A floor-cleaning robot of up to 710 kg rolls on two idle rear wheels, and this piece carries one of them on a welded steel frame. Measured outboard from the wheel's centre plane, a 10 mm mild steel plate with a 33.3 mm hole lies from -85 to -75 mm, and a tube of 34 mm bore starts behind it on the same axis. The wheel brings two 6205 bearings (25 mm bore) whose inner rings, with the spacer between them, fill -32 to +26 mm; a hub cap leaves room out to +40 mm. The wheel presses with 2,500 N at rest, taken double over sills, and may slide sideways with 1,750 N at the floor, 137 mm below the axis. Floors are wet. The wheel must come off from outside with one spanner. 600 are needed a year.

The load hangs 75 mm outside the plate, so this is a short cantilever. I turn it from S355 bar, which welds well to mild steel. At the plate, 5,000 N x 75 mm on a 33 mm diameter gives 106 MPa. At the shoulder where the bearing seat begins, 5,000 x 32 mm on 25 mm gives 104 MPa, so both sections work about equally hard over a sill. A sideways slide is worse: at the shoulder 2,500 N x 32 mm + 1,750 N x 137 mm = 320 N m gives 208 MPa, still under the 355 MPa yield. A sharp corner at this shoulder would multiply the stress there and could start a crack, so it has a radius of 0.8 mm, which clears the 1 mm corner of the bearing's ring. In the skin of the corner the radius still leaves about 2.3 times the stress: 240 MPa over a sill, but 480 MPa in a full slide. That is over the yield, so the skin gives a little there, and frequent slides could still crack it. Whenever the wheel is off, the corner is to be checked for cracks.

The thick part is 93 mm long. It passes through the plate and 40 mm into the tube, which guide it for welding. With 0.3 mm of play in the plate and 1 mm in the tube it can still lean by 0.8°, so a jig must hold it in line. The shoulder at -32 mm stops the inner bearing. The seat ends at +25.5 mm, half a millimetre short of the outer bearing, so a washer clamps the rings and not the axle. A 6205's bore may be 0.01 mm under 25 mm, and on a seat of 25.00 mm the rings could stick. For the wheel to come off with one spanner, the seat is turned to 25 f6 (24.967 to 24.980 mm), which leaves at least 0.01 mm of play, and greased against rust. It must be masked when the frame is painted, as a coat would fill that play. An M10 thread, 21 mm deep, in the end takes the single bolt. Chamfers at both ends lead the axle into the plate and the bearings onto the seat.

CAD program (FreeCAD, mm):

```python
"""Stub axle. z points outboard from its inner end, which lies at -125 mm from the wheel's centre plane."""

import FreeCAD as App
import Part
from FreeCAD import Vector


def turn(profile):
    """Revolves (radius, z) corners about z."""
    points = [Vector(r, 0, z) for r, z in profile]
    face = Part.Face(Part.makePolygon(points + points[:1]))
    return face.revolve(Vector(0, 0, 0), Vector(0, 0, 1), 360)


STUB_SHOULDER = 93
STUB_THREAD = (10, 21)
STUB_SEAT, STUB_FILLET = 24.974 / 2, 0.8  # radii: 25 f6 for bearings 6205, and a corner that clears their rings
STUB_AXLE = [(0, 0), (15.5, 0), (16.5, 1), (16.5, STUB_SHOULDER), (STUB_SEAT, STUB_SHOULDER), (STUB_SEAT, STUB_SHOULDER + 56.5), (11.5, STUB_SHOULDER + 57.5), (0, STUB_SHOULDER + 57.5)]


def tapped_end(z, way, d, depth):
    """A blind thread on the axis, with its pilot running on to the drill's point."""
    core = d - {6: 1, 8: 1.25, 10: 1.5}[d]
    pilot = depth + 0.5 * d
    return turn([(r, z - way * s) for r, s in ((0, 0), (d / 2, 0), (d / 2, depth), (core / 2, depth), (core / 2, pilot), (0, pilot + 0.3 * core))])


def make_stub_axle():
    stub = turn(STUB_AXLE)
    corner = [e for e in stub.Edges
              if isinstance(e.Curve, Part.Circle)
              and abs(e.Curve.Center.z - STUB_SHOULDER) < 1e-4
              and abs(e.Curve.Radius - STUB_SEAT) < 1e-4]
    stub = stub.makeFillet(STUB_FILLET, corner)
    return stub.cut(tapped_end(STUB_AXLE[-1][1], 1, *STUB_THREAD))


result = make_stub_axle()
Part.show(result)
```
